It seals the joint between a robot's shoulder housing and the cast cap over its motor.

Datum: the motor's axis on the housing's face; x to the rear, z up.
- Both rims follow one outline: a circle of 88 mm radius, drawn out into a lobe of 45 mm radius about x = 43, z = -95.
- The housing's land reaches 7 mm inward from that outline, the cap's wall 5 mm.
- Four M5 screws pass through: three at 81 mm radius, at 58°, 180° and 238° from x toward z, and one at x = 72, z = -119. Round each the housing has a boss of 15 mm.
- The screws draw the joint down to 0.8 mm.
- Coolant, oil mist and grease; IP65.
- Renewed when the cap has been off. 300 a year, plus spares.

Oil and coolant call for NBR. A 1 mm sheet drawn down to 0.8 is squeezed by a fifth, which takes up the marks of milling on both faces.

The band is 6 mm wide and follows the common outline. That covers the cap's 5 mm wall with 1 mm to spare inside, and stays 1 mm back from the edge of the housing's opening, so no rubber hangs into the motor's room.

Round each 5.5 mm screw hole the band swells to an eye with 4 mm of rubber, 13.5 mm across, which still lies on the 15 mm boss. The screws also locate the gasket while the cap goes on.

It is one flat outline with four holes, cut from sheet with a simple knife tool. With only four screws on a long rim, the squeeze between them depends on the cap's stiffness, so the joint needs a hose test.

CAD program (CadQuery, mm):

```python
"""Shoulder gasket, drawn flat about the motor's axis: y here is the brief's z, and z runs from the housing's face toward the cap."""

import math
import cadquery as cq

GASKET = 1  # NBR sheet, free
LOBE_X, LOBE_Z, LOBE_R, LOBE_FLANK = 43, -95, 45, 47  # the cable lobe, from the motor's axis
CAP_RIM_R = 88
CAP_WALL = 5
CAP_SCREW_R = 81
CAP_SCREW_ANGLES = (58, 180, 238)
CAP_SCREW_HOLE = 5.5  # M5 clearance


def polar(r, angle):
    return r * math.cos(math.radians(angle)), r * math.sin(math.radians(angle))


def teardrop(r):
    """The shoulder's outline with its cable lobe, where the barrel has radius r."""
    lobe_r = LOBE_R + r - CAP_RIM_R
    fillet_r = 14 + CAP_RIM_R - r
    nx, ny = polar(1, 270 - LOBE_FLANK)  # outward from the flank

    # centre of the fillet between flank and barrel
    out = LOBE_X * nx + LOBE_Z * ny + lobe_r + fillet_r
    along = math.sqrt((r + fillet_r) ** 2 - out**2)
    fx, fy = out * nx - along * ny, out * ny + along * nx
    if fx < out * nx:
        fx, fy = out * nx + along * ny, out * ny - along * nx
    k = r / (r + fillet_r)

    return (
        cq.Workplane("XY")
        .moveTo(r, 0)
        .lineTo(r, LOBE_Z)
        .tangentArcPoint((LOBE_X + lobe_r * nx, LOBE_Z + lobe_r * ny), relative=False)
        .lineTo(fx - fillet_r * nx, fy - fillet_r * ny)
        .tangentArcPoint((k * fx, k * fy), relative=False)
        .threePointArc((0, r), (r, 0))
        .close()
    )


lobe_dx, lobe_dy = polar(LOBE_R + CAP_SCREW_R - CAP_RIM_R, -40)
LOBE_SCREW = (LOBE_X + lobe_dx, LOBE_Z + lobe_dy)
CAP_BOLTS = [*[polar(CAP_SCREW_R, a) for a in CAP_SCREW_ANGLES], LOBE_SCREW]

outside = teardrop(CAP_RIM_R).extrude(GASKET)
inside = teardrop(CAP_RIM_R - CAP_WALL - 1).extrude(GASKET)
pads = cq.Workplane("XY").pushPoints(CAP_BOLTS).circle(CAP_SCREW_HOLE / 2 + 4).extrude(GASKET)
screw_holes = cq.Workplane("XY").pushPoints(CAP_BOLTS).circle(CAP_SCREW_HOLE / 2).extrude(GASKET)

result = outside.cut(inside.cut(pads)).cut(screw_holes)
```
